The side wall that runs round a kiosk's cabinet joins a front sheet and a rear frame, both 456 x 640 mm with R20 corners and 200 apart outside, and carries legs, arms and neck; 200 are needed a year, for use in rain. From the bottom's centre (across, rearward, up, in mm) it meets M8 leg bolts at ±35 and ±118, ±53; M20 glands at 76, -29 and -76, ±20; a floor plate 320 wide; M6 neck studs on top at ±115, -63 and -27, with a 25 mm grommet at -55, -45; and on each side M5 arm studs at ±50 rearward, heights 124 and 566, with a 12 mm grommet at 30, 535. Someone may lean on an arm with 300 N, and some rain enters at the front wall.

Four separate walls would put a weld at every visible corner. One strip of 1.5 mm DC01, 197 mm wide and about 2.15 m long, is laser cut with all its holes and rolled to R20 at four corners. Its ends meet with a 0.2 mm root gap in the middle of the bottom, where the legs hide most of the weld and the floor plate bridges it.

The arms' four studs are far apart, so they cannot all fit close holes. The upper pair hangs in 7 mm round holes; the lower pair has slots 7 wide and 11 high, which take up error in the 442 mm pitch.

Two 5 mm drains lie at ±185 mm, outside the floor plate, and 15 mm behind the front face, where the rain comes in. Bolt and stud holes are 9 and 6.6 mm; gland holes are 20.5 mm.

The part in CadQuery (millimetres):

```python
"""Torso rim, drawn from its middle, 320 above the bottom's centre: x across, y rearward, z up."""

import cadquery as cq

SKIN = 1.5
SEAM = 0.2  # root gap where a rolled band closes on itself
CLEAR = {3: 3.4, 4: 4.5, 5: 5.5, 6: 6.6, 8: 9}  # ISO 273 clearance holes
PLINTH_H = 146
LEGS_H = 324
LEG_BOLT_X, LEG_BOLT_Y = (35, 118), 53
DUCT_X = 76
TORSO_W, TORSO_D, TORSO_H, TORSO_R = 456, 200, 640, 20
TORSO_LOW = PLINTH_H + LEGS_H
TORSO_Z = TORSO_LOW + TORSO_H / 2
DRAIN_D, DRAIN_X, DRAIN_Y = 5, 185, -85  # in the floor, for the rain that comes in at the front wall
GLAND_HOLE, GLANDS = 20.5, [(DUCT_X, -29), (-DUCT_X, -20), (-DUCT_X, 20)]  # M20 x 1.5: mains, network, lane signals
ARM_Z = 815
ARM_SCREW_Y, ARM_SCREW_Z, ARM_HOLE, ARM_SLOT = 50, 221, 7, 11  # the torso's holes take 1.8 of error in the studs' pitch across, its lower slots 3.8 upright
ARM_GROMMET = (30, 1005)
HEAD_Y = -45
NECK_BOLT_X = 115
NECK_BOLT_Y = 18
NECK_DUCT_X = -55
GROMMET = {"neck": (25, 20, 30), "arm": (12, 8, 16)}  # hole, bore, flange


def both(half, middle=0):
    return middle - half, middle + half


def grid(us, vs):
    return [(u, v) for u in us for v in vs]


def band(w, h, r, depth):
    """A strip rolled round four corners, with its seam at the bottom."""
    inside = cq.Workplane().box(w - 2 * SKIN, depth + 2, h - 2 * SKIN).edges("|Y").fillet(r - SKIN)
    seam = cq.Workplane(origin=(0, 0, -h / 2)).box(SEAM, depth + 2, 4 * SKIN)
    return cq.Workplane().box(w, depth, h).edges("|Y").fillet(r).cut(inside).cut(seam)


LEG_BOLTS = grid([s * x for s in (-1, 1) for x in LEG_BOLT_X], both(LEG_BOLT_Y))
NECK_BOLTS = grid(both(NECK_BOLT_X), both(NECK_BOLT_Y))

floor = cq.Workplane("XY", origin=(0, 0, -TORSO_H / 2))
neck = cq.Workplane("XY", origin=(0, HEAD_Y, TORSO_H / 2))
arms = cq.Workplane("YZ", origin=(-TORSO_W / 2, 0, ARM_Z - TORSO_Z))

result = (
    band(TORSO_W, TORSO_H, TORSO_R, TORSO_D - 2 * SKIN)
    .copyWorkplane(floor)
    .pushPoints(LEG_BOLTS)
    .circle(CLEAR[8] / 2)
    .cutBlind(SKIN)
    .pushPoints(GLANDS)
    .circle(GLAND_HOLE / 2)
    .cutBlind(SKIN)
    .pushPoints([(x, DRAIN_Y) for x in both(DRAIN_X)])
    .circle(DRAIN_D / 2)
    .cutBlind(SKIN)
    .copyWorkplane(neck)
    .pushPoints(NECK_BOLTS)
    .circle(CLEAR[6] / 2)
    .cutBlind(-SKIN)
    .pushPoints([(NECK_DUCT_X, 0)])
    .circle(GROMMET["neck"][0] / 2)
    .cutBlind(-SKIN)
    # each arm hangs in two holes, and its lower studs find two slots
    .copyWorkplane(arms)
    .pushPoints(grid(both(ARM_SCREW_Y), [ARM_SCREW_Z]))
    .circle(ARM_HOLE / 2)
    .cutBlind(TORSO_W)
    .pushPoints(grid(both(ARM_SCREW_Y), [-ARM_SCREW_Z]))
    .slot2D(ARM_SLOT, ARM_HOLE, 90)
    .cutBlind(TORSO_W)
    .pushPoints([(ARM_GROMMET[0], ARM_GROMMET[1] - ARM_Z)])
    .circle(GROMMET["arm"][0] / 2)
    .cutBlind(TORSO_W)
)
```
